Three push keys are wanted for a small angle gauge, each pressing a board-mounted switch that clicks after 0.25 mm at about 2 N. Behind the case's inner face, the datum, the board lies at 3.7 mm and carries switches 1.6 mm high, 12.5 mm apart; in front, the keys pass through openings of 6.5 x 3 mm in a wall 1.8 mm thick. Two pegs on the case, 1.4 mm in diameter and 2 mm long, stand midway between the openings, and there is room for 39 x 6 mm behind the wall. The keys must not rattle or press the switches at rest, and must keep dust out; 20,000 sets go out each year.

Three loose caps would need guides and could rattle, so I join the keys by a mat. Silicone, compression-moulded, makes keys, mat and feet in one piece, and the mat itself closes the openings against dust.

The mat is 34 x 5 mm and 0.7 mm thick, thin enough to flex beside the feet. Each key is 6.1 x 2.6 mm, 0.2 mm clear all round, and stands 0.9 mm proud with rounded edges, so a finger finds it.

Behind each key a 2 mm nub reaches 1.85 mm from the case's inner face, 0.25 mm short of its switch; that gap keeps the switch free at rest. Two feet, bored for the pegs, are 3.9 mm long in a 3.7 mm space. The board squeezes them by 0.2 mm and holds the mat against the case.

The part in CadQuery (millimetres):

```python
"""Keypad. Three keys on one mat, which stands on the board on two feet; z = 0 lies against the case."""

import cadquery as cq

DRAFT = 1
PLAY = 0.2  # the feet are this much longer than their space
HEAD_TOP = 8.6
RECESS = 0.6
BUTTON_Y, BUTTON_PITCH, BUTTON_L, BUTTON_W, BUTTON_R, BUTTON_EDGE, BUTTON_PROUD = -10.9, 12.5, 6.1, 2.6, 0.6, 0.4, 0.9
BUTTONS = [(i * BUTTON_PITCH, BUTTON_Y) for i in (-1, 0, 1)]
THIN_WALL = 1.2
CEILING_Z = HEAD_TOP - RECESS - THIN_WALL
PANE_T = 1
GUIDE_T = 1.3
GUIDE_GAP = 0.3
FILM_T = 0.1
LCD_Z = CEILING_Z - 2 * PANE_T
GUIDE_Z = LCD_Z - GUIDE_GAP - GUIDE_T
BOARD_TOP = GUIDE_Z - FILM_T
MAT_L = 34
MAT_W = 5
MAT_T = 0.7
FOOT_D = 3.2
NUB_D = 2
PEG_D = 1.4
FEET = [-BUTTON_PITCH / 2, BUTTON_PITCH / 2]
SWITCH_H = 1.6
SWITCH_GAP = 0.25

foot_h = CEILING_Z - BOARD_TOP + PLAY  # squeezed by the board
nub_h = CEILING_Z - BOARD_TOP - SWITCH_H - SWITCH_GAP

key_outlines = (
    cq.Sketch()
    .rarray(BUTTON_PITCH, 1, len(BUTTONS), 1)
    .rect(BUTTON_L, BUTTON_W)
    .reset()
    .vertices()
    .fillet(BUTTON_R)
)
keys = (
    cq.Workplane("XY")
    .placeSketch(key_outlines)
    .extrude(HEAD_TOP + BUTTON_PROUD - CEILING_Z, taper=DRAFT)
    .faces(">Z")
    .edges()
    .fillet(BUTTON_EDGE)
)

mat = (
    cq.Workplane("XY")
    .rect(MAT_L, MAT_W)
    .extrude(-MAT_T)
    .edges("|Z")
    .fillet(1)
)
feet = cq.Workplane("XY").pushPoints([(x, 0) for x in FEET]).circle(FOOT_D / 2).extrude(-foot_h)
pegs = cq.Workplane("XY").pushPoints([(x, 0) for x in FEET]).circle(PEG_D / 2).extrude(-foot_h)
# one over each switch
nubs = cq.Workplane("XY").rarray(BUTTON_PITCH, 1, len(BUTTONS), 1).circle(NUB_D / 2).extrude(-nub_h)

keypad = mat.union(feet).cut(pegs).union(nubs).union(keys)

result = keypad
```
